Job: keep a racing drone's rear propellers off the ground when it lands tail first.

Take the midpoint between two M3 screws, 19.4 mm apart across the craft, as datum. They come up through your piece into the body. Your piece lies flat under the floor plate, whose half-width is 17 mm at 11 mm ahead of the datum and 14 mm at its rear edge, 4.5 mm behind.

The propeller tips pass 97.5 mm behind the datum and 31 mm above the floor's underside. On flat ground your piece must touch before them at any nose-up angle to 25 degrees, with margin for rough landings. Behind the floor's edge the space above is free for 10 mm.

It will be scraped and struck on grit and hard ground. The 12 mm screws should enter their posts by 6 to 7 mm, through your piece and 3 mm of floor. Quantity: 3,000 a year.

The reach settles this part. It runs 45 mm behind the screws, and its underside lies 2.5 mm below the floor. The propellers then touch only at atan(33.8 / 52.5) = 33 degrees.

It is moulded in 30% glass-filled nylon, which takes knocks and lets the thickness change where it should. Under the floor it is 2.5 mm thick, leaving 6.5 mm of screw in the posts. A tongue 13.4 mm wide runs back and rises over a ramp to a 5 mm block, which takes the blow at the end.

The underside is flat and is the parting face. Side walls have 1 degree of draft. The block is cored from below by a 7 x 1.8 mm slot, 2.5 mm deep, so it is not a solid lump that would sink. Two slots pass through the ramp, and the block's top edges are broken by 0.3 mm.

The model, in OpenSCAD:

```openscad
// Tail guard. The midpoint between the screws is at y = 90; +y points to the rear, and z rises from the piece's underside.

$fn = 96;
eps = 0.01;

GUARD_T = 2.5;
CORNER_R = 1.5;
M3_CLEAR = 3.2;

function pair(x, y) = [[x, y], [-x, y]];

TAIL_POSTS = pair(9.7, 90);
TAIL = [[17, 79], [14, 94.5]];
TAIL_EDGE = concat(TAIL, [[6.7, 99], [6.7, 132.5, 2], [4, 135, 2]]);
SKID_T = 5;
SKID_RAMP = [126, 129];
SKID_BREAK = 0.3;
SKID_DRAFT = 1;
SKID_SLOTS = pair(2.8, 125);
SKID_SLOT = [3.8, 9, 1];
SKID_CORE_Y = 132.2;
SKID_CORE = [7, 1.8];  // cores the block from below

start = TAIL[0].y - 1;
foot = SKID_RAMP[0];
crest = SKID_RAMP[1];
draft = tan(SKID_DRAFT);  // inset per mm of height

// Arc that rounds corner p between a and b, on a counterclockwise outline.
function round_corner(a, p, b, radius, inset = 0) =
    let (
        u = (p - a) / norm(p - a),
        v = (b - p) / norm(b - p),
        turn = atan2(cross(u, v), u * v),
        r = sign(turn) * radius,  // negative at an inner corner
        m = [u.y, -u.x],
        n = [v.y, -v.x],
        centre = p - r * (m + n) / (1 + m * n),
        first = atan2(m.y, m.x),
        steps = ceil($fn * abs(turn) / 360)
    )
    [for (i = [0 : steps])
        let (t = first + turn * i / steps)
        centre + (r - inset) * [cos(t), sin(t)]];

// A shape that is symmetric about the y axis.
function outline(half, inset = 0) =
    let (
        k = len(half),
        n = 2 * k,
        corners = [for (i = [0 : n - 1])
            i < k ? [half[i].x, half[i].y] : [-half[n - 1 - i].x, half[n - 1 - i].y]],
        radii = [for (i = [0 : n - 1])
            let (c = half[i < k ? i : n - 1 - i])
            len(c) > 2 ? c[2] : CORNER_R]
    )
    [for (i = [0 : n - 1])
        each round_corner(corners[(i + n - 1) % n], corners[i], corners[(i + 1) % n],
                          radii[i], inset)];

// Drafted block with a chamfer around its top.
module block() {
    edge_z = SKID_T - SKID_BREAK;
    levels = [
        [0, 0],
        [edge_z, edge_z * draft],
        [SKID_T, SKID_T * draft + SKID_BREAK]
    ];
    n = len(outline(TAIL_EDGE));
    top = len(levels) - 1;

    polyhedron(
        points = [for (level = levels, p = outline(TAIL_EDGE, level[1])) [p.x, p.y, level[0]]],
        faces = concat(
            [[for (i = [0 : n - 1]) i]],
            [for (l = [0 : top - 1], i = [0 : n - 1])
                let (j = (i + 1) % n, low = l * n, high = low + n)
                each [[low + i, high + i, high + j], [low + i, high + j, low + j]]],
            [[for (i = [n - 1 : -1 : 0]) top * n + i]]
        )
    );
}

module step() {
    rotate([90, 0, 90])
        linear_extrude(2 * TAIL[0].x, center = true)
            polygon(concat(
                [[start, GUARD_T]],
                round_corner([start, GUARD_T], [foot, GUARD_T], [crest, SKID_T], CORNER_R),
                [[crest, SKID_T], [crest, SKID_T + 1], [start, SKID_T + 1]]
            ));
}

module slot() {
    slot_w = SKID_SLOT[0];
    slot_h = SKID_SLOT[1];
    slot_r = SKID_SLOT[2];

    hull()
        for (x = [-1, 1], y = [-1, 1])
            translate([x * (slot_w / 2 - slot_r), y * (slot_h / 2 - slot_r), -eps])
                cylinder(h = SKID_T + 2 * eps,
                         r1 = slot_r - eps * draft,
                         r2 = slot_r + (SKID_T + eps) * draft);
}

module core() {
    h = SKID_T - GUARD_T;
    r = SKID_CORE[1] / 2;
    fillet_r = 2 * SKID_BREAK;
    fillet_z = h - fillet_r;
    fillet_x = r - fillet_z * draft - fillet_r / cos(SKID_DRAFT);
    steps = $fn / 4;

    translate([0, SKID_CORE_Y, 0])
        hull()
            for (x = [-1, 1])
                translate([x * (SKID_CORE[0] / 2 - r), 0, 0])
                    rotate_extrude()
                        polygon(concat(
                            [[0, -eps], [r + eps * draft, -eps]],
                            [for (i = [0 : steps])
                                let (t = SKID_DRAFT + (90 - SKID_DRAFT) * i / steps)
                                [fillet_x + fillet_r * cos(t), fillet_z + fillet_r * sin(t)]],
                            [[0, h]]
                        ));
}

difference() {
    block();
    step();

    for (p = SKID_SLOTS)
        translate(p) slot();

    core();

    for (p = TAIL_POSTS)
        translate([p.x, p.y, -eps])
            cylinder(h = GUARD_T + 2 * eps, d = M3_CLEAR);
}
```
